- Pulls a processor cooler down on one of its socket's four sprung studs.
- Datum: the metal seat that the nut bears on. The seat's hole is 7.3 mm across; its outside is 11.1 mm, with a flat on one side 1.7 mm from the axis.
- Stud, fully drawn up: a 5.8 mm head with its top at 2.3 mm, then 4 mm of M4 thread. The head must pass into the nut.
- Pull: 330 N. Driver: T30 from above, 0.9 N m.
- The nut stays captive in a plastic hood: bore 11.3 mm at its narrowest, and a lip 5.2 mm above the datum with a 9.4 mm hole. It must rise at least 2.5 mm when the stud's tip lifts it.
- 40,000 a year.

Three things are stacked on one axis, and they set the height: a 2.3 mm recess for the stud's head, 5 mm of M4 thread for the stud's 4, and a T30 socket 3.5 mm deep. Together that is 10.8 mm.

The recess is 6.4 mm across, 0.3 clear round the head. The body is 9 mm, to slide through the lip. The weakest ring, round the recess, has 31 mm² and sees 330 / 31 = 11 MPa.

An 11 mm flange keeps the nut under the lip and spreads the pull over the seat, at about 10 MPa even with the flat. It is 1.2 mm thick, so the nut can rise 4 mm.

At 40,000 a year I cold-head the blank, with the recess and the six lobes formed by punches, then pierce and tap it. Brass C260 heads well and does not seize on a steel stud.

CAD program (FreeCAD, mm):

```python
"""Socket nut."""

from math import cos, radians, sin

import FreeCAD as App
import Part
from FreeCAD import Vector

STUD_HOLE = 6.4
NUT_D, NUT_H, NUT_FLANGE, NUT_FLANGE_T, NUT_THREAD, T30 = 9, 10.8, 11, 1.2, 4, (5.6, 4.1, 3.5)
NUT_RECESS = 2.3
NUT_OUTLINE = [(STUD_HOLE / 2, NUT_RECESS), (STUD_HOLE / 2, 0), (NUT_FLANGE / 2, 0), (NUT_FLANGE / 2, NUT_FLANGE_T), (NUT_D / 2, NUT_FLANGE_T),
               (NUT_D / 2, NUT_H - 0.6), (NUT_D / 2 - 0.6, NUT_H)]


def turned(profile):
    """A piece of revolution about z from its (radius, z) outline."""
    outline = Part.makePolygon([Vector(r, 0, z) for r, z in [*profile, profile[0]]])
    return Part.Face(outline).revolve(Vector(0, 0, 0), Vector(0, 0, 1), 360)


def six_lobes(z):
    """The T30 socket's outline."""
    points, roots, _ = T30
    curve = Part.BSplineCurve()
    curve.interpolate(
        Points=[Vector((r := (points + roots + (points - roots) * cos(radians(6 * a))) / 4) * cos(radians(a)), r * sin(radians(a)), z) for a in range(0, 360, 10)],
        PeriodicFlag=True,
    )
    return Part.Wire(curve.toShape())


nut = turned([(NUT_THREAD / 2, NUT_RECESS), *NUT_OUTLINE, (NUT_THREAD / 2, NUT_H)])
socket = Part.Face(six_lobes(NUT_H - T30[2])).extrude(Vector(0, 0, T30[2]))
result = nut.cut(socket)
Part.show(result)
```
